- Job: hold a drone's arm tube in the corner of a flat hub and pass its load into the hub's two plates.
- Datum: tube axis, where it crosses the hub's outer face; x outward, y across, z up.
- Plates: carbon-epoxy, inner faces at z ±30, with 4.5 mm holes at x −8 and −22, y ±25.
- Hub wall: leaves an opening 70 wide and 60 high, which this piece must fill.
- Tube: carbon-epoxy, 40 outside, 36 inside, inner end at x −29. A 4.1 mm rivet hole runs right across it along y at x 22. The next fitting on it starts at x 124.
- Leads leave the tube inward through a soft rubber plug, 37.8 across and 8 long, starting at x −36. It has to be squeezed to 37, and its last millimetre enters the tube.
- Load: 182 N upward on the tube, 737 mm out.
- Outdoors, −10 to 40 °C, in rain.
- Quantity: 400 a year.

The arm brings 182 N × 0.737 m = 134 N m. Across the 60 mm between the plates that is 2.2 kN each, so four M4 threads top and bottom carry about 0.56 kN apiece.

The block is milled from 6061-T6, which takes threads and a thin sleeve in one piece. At 400 a year a casting would still need its bores and threads machined. The finished block is anodised, because bare aluminium corrodes against wet carbon.

The socket is 70 mm deep, from x 41 back to x −29, and bored 40.1 for adhesive. Its sleeve is about 2.5 mm thick. A slit lug with an M3 screw closes the mouth on the tube, and a 4.1 mm cross hole takes rivets through its sides, away from the highest bending stress.

Behind the tube the bore steps down to 37, which stops the tube and squeezes the rubber plug. Two posts reach both plates, hollowed from the sides to save mass. A 3 mm face fills the wall's opening.

The part in build123d (millimetres):

```python
"""Corner root block."""

from functools import cache
from build123d import *

X, Y, Z = Vector(1, 0, 0), Vector(0, 1, 0), Vector(0, 0, 1)
SIDES = (-1, 1)
G_HALF = 20.955  # pipe thread G1/2 to ISO 228
PITCH = {2.5: 0.45, 3: 0.5, 4: 0.7, 5: 0.8, 6: 1, G_HALF: 1.814, 22: 1, 27: 1}
CLEAR = {2.5: 2.9, 3: 3.4, 4: 4.5, 5: 5.3}
BOND = 0.1  # room for epoxy on the diameter of a bonded tube
LEAD = 0.5  # lead-in chamfer
SAW_D, SLIT = 50, 1.5  # slitting saw of the clamps
TUBE_D = 40
HUB_H = 60
ROOT_FACE_W, ROOT_FACE_T, ROOT_DEPTH, ROOT_SOCKET, ROOT_BORE_DEPTH, ROOT_RIVET = 70, 3, 36, 41, 70, 19
NOSE_W = 64
NOSE_CHAMFER = 14
ROOT_SCREWS = [(x, y) for x in (-8, -22) for y in (-25, 25)]
SLEEVE_R = 22.5
LUG_W, LUG_L, LUG_DROP, LUG_SCREW_DROP = 12, 10, 10, 6.7  # clamp lug under a sleeve
GRIP_D = TUBE_D - 3


def rod(at, way, d, length, mode=Mode.ADD):
    add(Solid.make_cylinder(d / 2, length, Plane(at, z_dir=way)), mode=mode)


def block(xs, ys, zs, mode=Mode.ADD):
    spans = [sorted(s) for s in (xs, ys, zs)]
    add(Solid.make_box(*(b - a for a, b in spans), Plane([a for a, _ in spans])), mode=mode)


def drill(at, way, d, depth, lead=0):
    rod(at, way, d, depth, Mode.SUBTRACT)
    if lead:
        add(Solid.make_cone(d / 2 + lead, d / 2, lead, Plane(at, z_dir=way)), mode=Mode.SUBTRACT)


def tap(at, way, d, depth):
    """A blind tapped hole, drilled three pitches deeper than its thread."""
    drill(at, way, d, depth)
    drill(at, way, d - PITCH[d], depth + 3 * PITCH[d])


def outline(*corners):
    """A polygon; a third number rounds that corner."""
    with BuildSketch() as sketch:
        area = sum(a[0] * b[1] - a[1] * b[0] for a, b in zip(corners, corners[1:] + corners[:1]))
        Polygon(*[c[:2] for c in (corners if area > 0 else corners[::-1])], align=None)
        for radius in sorted({c[2] for c in corners if len(c) == 3}):
            spots = [Vector(c[:2]) for c in corners if c[2:] == (radius,)]
            fillet([v for v in sketch.vertices() if v.center() in spots], radius)
    return sketch.sketch


def ribbed_disc(radius, blend, *ribs):
    """A disc with rectangular ribs (u0, u1, v0, v1), blended where they meet it."""
    with BuildSketch() as sketch:
        Circle(radius)
        for u0, u1, v0, v1 in ribs:
            with Locations(((u0 + u1) / 2, (v0 + v1) / 2)):
                Rectangle(u1 - u0, v1 - v0)
        ends = [v.center() for e in sketch.edges().filter_by(GeomType.LINE) for v in e.vertices()]
        fillet([v for v in sketch.vertices() if abs(v.center().length - radius) < 1e-4 and v.center() in ends], blend)
    return sketch.sketch


def along_x(sketch, x0, x1, mode=Mode.ADD):
    """Extrudes a sketch drawn in (y, z)."""
    extrude(Plane.YZ.offset(x0) * sketch, x1 - x0, dir=X, mode=mode)


def along_y(sketch, y0, y1, mode=Mode.ADD):
    """Extrudes a sketch drawn in (x, z)."""
    extrude(Plane.XZ.offset(-y0) * sketch, y1 - y0, dir=Y, mode=mode)


def keel(radius):
    return (-LUG_W / 2, LUG_W / 2, -radius - LUG_DROP, 0)


def saw_centre(radius, mouth, way, reach):
    """Where the slitting saw stops under a sleeve whose mouth looks that way along X."""
    return Vector(mouth - way * reach, 0, -radius - LUG_DROP - 8)


def pinch_hole(at, way, width=LUG_W, d=3):
    """Clearance in the near jaw of a clamp and thread in the far one; at lies in the slit."""
    drill(at, way, CLEAR[d], width / 2)
    drill(at, -way, d, width / 2)


def slit_lug(radius, mouth, way, keel_end, reach=8):
    """Cuts a sleeve's keel back to a lug at the mouth, and slits it."""
    x, top, low = mouth - way * LUG_L, -radius - 0.3, -radius - LUG_DROP - 5
    along_y(outline((x, low), (x, top, 4.5), (keel_end, top, 4.5), (keel_end, low)), -radius, radius, Mode.SUBTRACT)
    centre = saw_centre(radius, mouth, way, reach)
    drill(centre - Y * SLIT / 2, Y, SAW_D, SLIT)
    block((centre.X, mouth + way * SAW_D), (-SLIT / 2, SLIT / 2), (centre.Z, centre.Z + SAW_D / 2), Mode.SUBTRACT)


def clamp_lug(radius, mouth, way, keel_end):
    slit_lug(radius, mouth, way, keel_end)
    pinch_hole((mouth - way * LUG_L / 2, 0, -radius - LUG_SCREW_DROP), Y)


def root_block(nose):
    """Two posts between the plates, a face in the hub's wall, and the socket of the stub tube."""
    mouth, half = nose + ROOT_SOCKET, HUB_H / 2
    along_x(ribbed_disc(SLEEVE_R, 6.5, keel(SLEEVE_R)), 0, mouth)
    clamp_lug(SLEEVE_R, mouth, 1, -10)
    along_x(ribbed_disc(23.5, 4.5, (-29, -21, -half, half), (21, 29, -half, half)), -ROOT_DEPTH, -ROOT_FACE_T)
    for s in SIDES:
        drill((-ROOT_DEPTH, s * 40, 0), X, 32, ROOT_DEPTH - ROOT_FACE_T)
    block((-ROOT_FACE_T, 0), (-ROOT_FACE_W / 2, ROOT_FACE_W / 2), (-half, half))
    if nose:
        w, c = NOSE_W / 2, NOSE_CHAMFER
        along_x(outline((w, c - half), (w, half - c), (w - c, half), (c - w, half), (-w, half - c), (-w, c - half), (c - w, -half), (w - c, -half)), 0, nose)
    else:
        rod((0, 0, 0), X, 54, 3)
        block((0, 3), (-20, 20), (-half, -SLEEVE_R - 0.3), Mode.SUBTRACT)
    drill((mouth, 0, 0), -X, TUBE_D + BOND, ROOT_BORE_DEPTH, LEAD)
    drill((mouth, 0, 0), -X, GRIP_D, mouth + ROOT_DEPTH)
    drill((mouth - ROOT_RIVET, -SLEEVE_R, 0), Y, 4.1, 2 * SLEEVE_R)
    for x, y in ROOT_SCREWS:
        for s in SIDES:
            tap((x, y, s * half), Z * -s, 4, 9)


@cache
def make_corner_root_block():
    with BuildPart() as piece:
        root_block(0)
    return piece.part


result = make_corner_root_block()
```
